Design the front half of a toy robot's hollow head, 100,000 a year. It shows a dark screen as the face, lit from below through the neck, and turns by hand.

Datum: neck axis; x to the robot's left, y height above the floor, z forward from the seam with the rear half.

- Torso: a collar bored 21.3 mm from y 239 to about 242, and a floor at y 233.5. Between them a spring leaf of 8 N/mm has its nose 12.05 mm from the axis, at y 236; it must hold the head with about 15 mN m.
- Screen: 1.5 mm thick, behind the face, with holes at (0, 253) of 2.46 mm and (±6, 285.6) of 2.8 mm.
- Crest on top: two 3 mm pegs at x ±5.5, z 4, tips at y 292, on a crown of about R28.6 that peaks at y 296.
- Rear half: a 2.6 × 8 screw comes from behind at (0, 287.5), through a socket 5.6 mm wide and 1 deep. This half also carries the lug that stops the head 30° to either side.

A child may twist the head with 0.34 N m.

Nearly all the neighbours meet this half from the front, the back or above, so it is an ABS moulding drawn along z, with 1.7 mm walls. Only the crest's two holes lie across the draw. One slide from above forms them, 3.06 mm wide, in pads under the crown.

Half of the neck is moulded on. It is 21 mm across in the 21.3 mm collar, and ends in a 25 mm flange from y 233.7 to 238.7, trapped with 0.2 mm of play below and 0.3 mm above. Centred, the flange would push the leaf back by 0.45 mm, but the leaf shifts the neck by its 0.15 mm of play against the collar's far side. That leaves 0.3 mm, or 2.4 N, which rubs at a radius of 12.5 mm under the leaf and of 10.5 mm in the collar: at a coefficient of about 0.27 that is 15 mN m, the wanted friction. A 17.6 mm bore lets the light up.

The face has a window about 39 by 26 mm, with a raised chin at its lower edge. Three 2.4 mm pegs stand inside for the screen: the lowest locates it, and cement fills the play at the others. The screw boss reaches 1 mm past the seam into the rear half's socket, so the halves line up at the crown before the screw bites. It is round, and lets them turn about it: a nest must hold the two halves of the neck in line while the screw is driven.

The part in CadQuery (millimetres):

```python
"""Helmet front."""

import math
import cadquery as cq

WALL = 1.7
DRAFT, RIB_DRAFT, PIN_DRAFT = 1.5, 0.7, 0.55
PEG_D, PEG_L, PEG_PLAY, PEG_GRIP_L = 3, 4, 0.06, 2.8  # trim is pegged and solvent-cemented, so that a child can't pull it off
FAR = 70
PILOT_D = 2.15
BOSS_D = 5.4
SPIGOT = 1
HELMET_ROWS = [(244, -13, 13, -14, 15, 2), (248, -19.5, 19.5, -19.5, 21.5, 2.1), (254, -23.5, 23.5, -23.5, 25, 2.2), (262, -25.5, 25.5, -25.5, 26.5, 2.2), (270, -26, 26, -26, 27, 2.1), (296, -26, 26, -26, 27, 2)]
HELMET_DOME = 25
HELMET_BASE = 244.1
EAR_Y, EAR_R, EAR_X = 268, 11.5, 29.3
VISOR_WINDOW = [(0, 282.6), (8, 282.3, 40), (19.6, 280.3, 4.5), (18.6, 262, 8), (7, 256.7, 20), (0, 256.5)]
VISOR_PIN_D = 2.4
VISOR_PINS = [(0, 253), (-6, 285.6), (6, 285.6)]
CHIN, CHIN_RIBS = [(0, 259.3), (4, 259.3, 0.8), (5.5, 248.5, 0.8), (0, 248.5)], (256.3, 253.8)
CREST_PEGS, CREST_PEG_TIP = [(-5.5, -4), (5.5, -4)], 292
HELMET_SCREW = (0, 287.5)
NECK_D = 21
NECK_FLANGE_D = 25
NECK_FLANGE_Y = 233.7
NECK_FLANGE_T = 5


def outline(points, z=0, inset=0):
    """A closed outline through (x, y) or (x, y, corner radius), moved in by inset."""
    spots = [cq.Vector(p[0], p[1], z) for p in points]
    hand = math.copysign(1, sum(a.x * b.y - b.x * a.y for a, b in zip(spots, spots[1:] + spots[:1])))
    corners = []
    for k, (spot, point) in enumerate(zip(spots, points)):
        before, after = spot - spots[k - 1], spots[(k + 1) % len(spots)] - spot
        a, b = before.normalized(), after.normalized()
        turn = math.atan2(a.cross(b).z, a.dot(b))
        middle = cq.Vector(0, 0, 1).cross((a + b).normalized())
        spot = spot + middle * (hand * inset / math.cos(turn / 2))
        if len(point) < 3 or abs(turn) < 1e-3:
            corners.append([spot])
            continue
        lead = abs(math.tan(turn / 2))
        radius = max(min(point[2], 0.47 * min(before.Length, after.Length) / lead) - inset * hand * math.copysign(1, turn), 0.1)
        corners.append([spot - a * (radius * lead), spot + middle * math.copysign(radius / math.cos(turn / 2) - radius, turn), spot + b * (radius * lead)])
    edges = []
    for corner, following in zip(corners, corners[1:] + corners[:1]):
        if len(corner) == 3:
            edges.append(cq.Edge.makeThreePointArc(*corner))
        edges.append(cq.Edge.makeLine(corner[-1], following[0]))
    return cq.Wire.assembleEdges(edges)


def symmetric(half):
    """The whole outline of which half runs from the Y axis back to it."""
    level = lambda a, b: [] if abs(a[1] - b[1]) < 0.01 else [(*a[:2], 200) if len(b) > 2 else a]
    return [*level(half[0], half[1]), *half[1:-1], *level(half[-1], half[-2]), *[(-p[0], *p[1:]) for p in half[-2:0:-1]]]


def prism(points, z0, z1, draft, inset=0):
    """An outline drawn from z0 to z1, narrowing by the draft angle."""
    end_inset = inset + abs(z1 - z0) * math.tan(math.radians(draft))
    return cq.Solid.makeLoft([outline(points, z0, inset), outline(points, z1, end_inset)], True)


def rib(x0, x1, y0, y1, tip, root):
    """A wall of these sizes at its tip, thickening toward its root."""
    return prism([(x0, y0), (x1, y0), (x1, y1), (x0, y1)], tip, root, -RIB_DRAFT)


def rod(at, z0, z1, d, draft):
    """A round of diameter d at z0, narrowing toward z1 by the draft angle."""
    base = cq.Plane((*at, z0), (0.6, 0.8, 0), (0, 0, 1))
    return cq.Solid.makeCone(d / 2, d / 2 - (z1 - z0) * math.tan(math.radians(draft)), z1 - z0).moved(base.location)


def bar(start, end, d):
    way = cq.Vector(*end) - cq.Vector(*start)
    return cq.Solid.makeCylinder(d / 2, way.Length, cq.Vector(*start), way.normalized())


def turned(points, at=(0, 0, 0), axis=(0, 0, 1), x_dir=(0.6, 0.8, 0)):
    """A body of revolution from its profile (radius, height)."""
    plane = cq.Plane(at, x_dir, cq.Vector(*x_dir).cross(cq.Vector(*axis)))
    return cq.Solid.revolve(outline(points), [], 360, cq.Vector(0, 0, 0), cq.Vector(0, 1, 0)).moved(plane.location)


def beyond(seam):
    """All that lies on the other side of a seam."""
    return cq.Workplane("XY", origin=(0, 100, seam)).rect(400, 600).extrude(-100)


def even(rows, count):
    """Rows at even steps, on curves that pass through the given ones and never overshoot them."""
    steps = [math.hypot(b[0] - a[0], max(abs(v - u) for u, v in zip(a[1:4], b[1:4]))) for a, b in zip(rows, rows[1:])]
    rates = [[(v - u) / h for u, v in zip(a, b)] for a, b, h in zip(rows, rows[1:], steps)]
    slopes = [rates[0], *([2 * p * q / (p + q) if p * q > 0 else 0 for p, q in zip(a, b)] for a, b in zip(rates, rates[1:])), rates[-1]]
    out = []
    for i in range(count):
        s, k = i * sum(steps) / (count - 1), 0
        while k < len(steps) - 1 and s > steps[k]:
            s, k = s - steps[k], k + 1
        t, h = s / steps[k], steps[k]
        out.append([(1 + 2 * t) * (1 - t) ** 2 * a + t * (1 - t) ** 2 * h * p + t * t * (3 - 2 * t) * b + t * t * (t - 1) * h * q for a, b, p, q in zip(rows[k], rows[k + 1], slopes[k], slopes[k + 1])])
    return out


def level_with(line, y):
    """The value of a line of (y, value) at y."""
    k = min(max(sum(p[0] < y for p in line), 1), len(line) - 1)
    (y0, a), (y1, b) = line[k - 1], line[k]
    return a + (b - a) * (y - y0) / (y1 - y0)


def helmet_form(wall=0, count=18):
    """The front of a smooth solid lofted along Y; with wall, the room inside it (negative: a raised skin).
    Its top end is rounded. It reaches a little past the seam."""
    rows = [(y, x0, x1, front, n) for y, x0, x1, _, front, n in HELMET_ROWS]
    y, x0, x1, z, n = rows.pop()
    for f in (0.98, 0.92, 0.82, 0.7, 0.55, 0.4, 0.25, 0.1):
        d = (x1 - x0) / 2 * (1 - f)
        rows.append((y - HELMET_DOME * (1 - math.sqrt(1 - f * f)), x0 + d, x1 - d, z * f, n))
    rows = even(rows, 80)
    if wall:
        moved = []
        for i, way in ((1, 1), (2, -1), (3, -1)):
            line = []
            for k, row in enumerate(rows):
                a, b = rows[max(k - 1, 0)], rows[min(k + 1, len(rows) - 1)]
                run = math.hypot(b[0] - a[0], b[i] - a[i])
                line.append((row[0] - way * wall * (b[i] - a[i]) / run, row[i] + way * wall * (b[0] - a[0]) / run))
            moved.append(line)
        dome = rows[-1][0] - HELMET_DOME
        inner = []
        for row, left, right, front in zip(rows, *moved):
            if row[0] > dome:
                inner.append((front[0], left[1], right[1], front[1], row[4]))
            else:
                inner.append((row[0], *(level_with(line, row[0]) for line in moved), row[4]))
        rows = [r for k, r in enumerate(inner) if all(r[0] > q[0] for q in inner[:k])]
    rows = even(rows[::3] + rows[-1:] * ((len(rows) - 1) % 3 > 0), count)
    wires = []
    for k, (y, x0, x1, z, n) in enumerate(rows):
        a, b = rows[max(k - 1, 0)], rows[min(k + 1, count - 1)]
        base, full = -(0.5 + 0.2 * wall), (8 * 2 ** (-1 / n) - 4) / 3
        lean = min(abs(z - base) * math.tan(math.radians(DRAFT)) * min(math.hypot(1, max(abs(b[1] - a[1]), abs(b[2] - a[2])) / (b[0] - a[0])), 2), (x1 - x0) / 8)
        top, rise = ((x1 - x0) / 2 - lean) * full, (z - base) * full
        arch = cq.Edge.makeSpline(
            [cq.Vector(x0, y, base), cq.Vector((x0 + x1) / 2, y, z), cq.Vector(x1, y, base)],
            tangents=[cq.Vector(3 * lean * full, 0, 3 * rise), cq.Vector(3 * top, 0, 0), cq.Vector(3 * lean * full, 0, -3 * rise)],
            parameters=[0.0, 1.0, 2.0],
            scale=False,
        )
        wires.append(cq.Wire.assembleEdges([arch, cq.Edge.makeLine(cq.Vector(x1, y, base), cq.Vector(x0, y, base))]))
    return cq.Workplane(obj=cq.Solid.makeLoft(wires))


def ramp(y):
    """All below a wall at y that leans by the draft from the seam."""
    lean = FAR * math.tan(math.radians(DRAFT))
    return (
        cq.Workplane("YZ", origin=(-FAR, 0, 0))
        .polyline([(y - lean, -FAR), (y + lean, FAR), (y - 30, FAR), (y - 30, -FAR)])
        .close()
        .extrude(2 * FAR)
    )


def surface(form, at):
    """How far a form reaches along Z over a point."""
    line = cq.Edge.makeLine(cq.Vector(*at, 0), cq.Vector(*at, FAR))
    return max(v.Z for v in line.intersect(form.val()).Vertices())


def peg(at, tip, d=PEG_D):
    """A peg that points down Z: a lead-in, a straight seat, and a drafted root."""
    return turned([(0, 0), (d / 2 - 0.3, 0), (d / 2, 0.4), (d / 2, PEG_GRIP_L), (d / 2 + 0.2, PEG_GRIP_L + 16), (0, PEG_GRIP_L + 16)], (*at, tip))


def crest_hole(x, y):
    r = (PEG_D + PEG_PLAY) / 2
    profile = [(0, -0.8), (r - 0.01, -0.8), (r, 0), (r, PEG_GRIP_L - 0.1), (r + 1.2, PEG_GRIP_L + 17), (0, PEG_GRIP_L + 17)]
    return turned(profile, (x, CREST_PEG_TIP, -y), (0, 1, 0), (0.6, 0, -0.8))


def boss(at):
    """A cored screw boss; its tip is the spigot that pilots the other shell."""
    tip = -SPIGOT
    pilot = rod(at, tip - 0.5, tip + 50, PILOT_D, PIN_DRAFT)
    return cq.Workplane(obj=rod(at, tip, tip + 45, BOSS_D, -RIB_DRAFT)).cut(pilot)


def ear_pod(way, wall=0):
    rim, face = EAR_R - wall, EAR_X - wall
    step = [(rim, face - 3.3)] if wall else [(rim, face - 3.6, 1.5), (rim - 2.6, face - 1.7), (rim - 3, face - 1)]
    return turned([(0, 20 - wall), (rim + 0.5, 20 - wall), *step, (rim / 3, face, 30), (0, face)], (0, EAR_Y, 0), (way, 0, 0), (0, 0.6, 0.8))


def neck():
    r, top = NECK_D / 2, NECK_FLANGE_Y + NECK_FLANGE_T
    return turned([(0, NECK_FLANGE_Y), (r - WALL - 0.5, NECK_FLANGE_Y), (NECK_FLANGE_D / 2, NECK_FLANGE_Y + 0.3), (NECK_FLANGE_D / 2, top - 0.15), (r, top), (r, 247), (0, 247)], axis=(0, 1, 0), x_dir=(0.6, 0, 0.8))


inside = helmet_form(WALL)
raised = helmet_form(-1.1)

# ribs and bosses that stand in the shell
crown = boss(HELMET_SCREW)
pins = [peg(at, surface(inside, at) - PEG_L - 0.5, VISOR_PIN_D) for at in VISOR_PINS]
pads = [rib(x - 2.6, x + 2.6, CREST_PEG_TIP - 0.2, 300, -1, FAR) for x, _ in CREST_PEGS]

# what is taken out of the shell: its hollows, less the ribs and bosses
room = (
    inside.cut(ramp(HELMET_BASE + WALL))
    .union(ear_pod(1, WALL))
    .union(ear_pod(-1, WALL))
    .union(bar((0, NECK_FLANGE_Y - 1, 0), (0, 249, 0), NECK_D - 2 * WALL))
    .cut(crown)
)
for standing in pins + pads:
    room = room.cut(standing)

helmet = (
    helmet_form()
    .cut(ramp(HELMET_BASE))
    .union(ear_pod(1))
    .union(ear_pod(-1))
    .union(neck())
    .union(raised.intersect(cq.Workplane(obj=prism(symmetric(CHIN), 10, 40, RIB_DRAFT))))
    .cut(beyond(0))
    .cut(room)
)

# visor window, around the chin
window = (
    cq.Workplane(obj=prism(symmetric(VISOR_WINDOW), 8, 40, -DRAFT))
    .cut(helmet_form(WALL + 0.6))
    .cut(prism(symmetric(CHIN), 7, 41, RIB_DRAFT, 0.2))
)
helmet = helmet.cut(window)

for y in CHIN_RIBS:
    z = surface(raised, (0, y)) - 0.25
    helmet = helmet.union(bar((-3.2, y, z), (3.2, y, z), 1.4))

# the end of the boss that reaches across the seam
helmet = helmet.union(crown.intersect(beyond(0.8)))

for x, y in CREST_PEGS:
    helmet = helmet.cut(crest_hole(x, y))

result = helmet
```
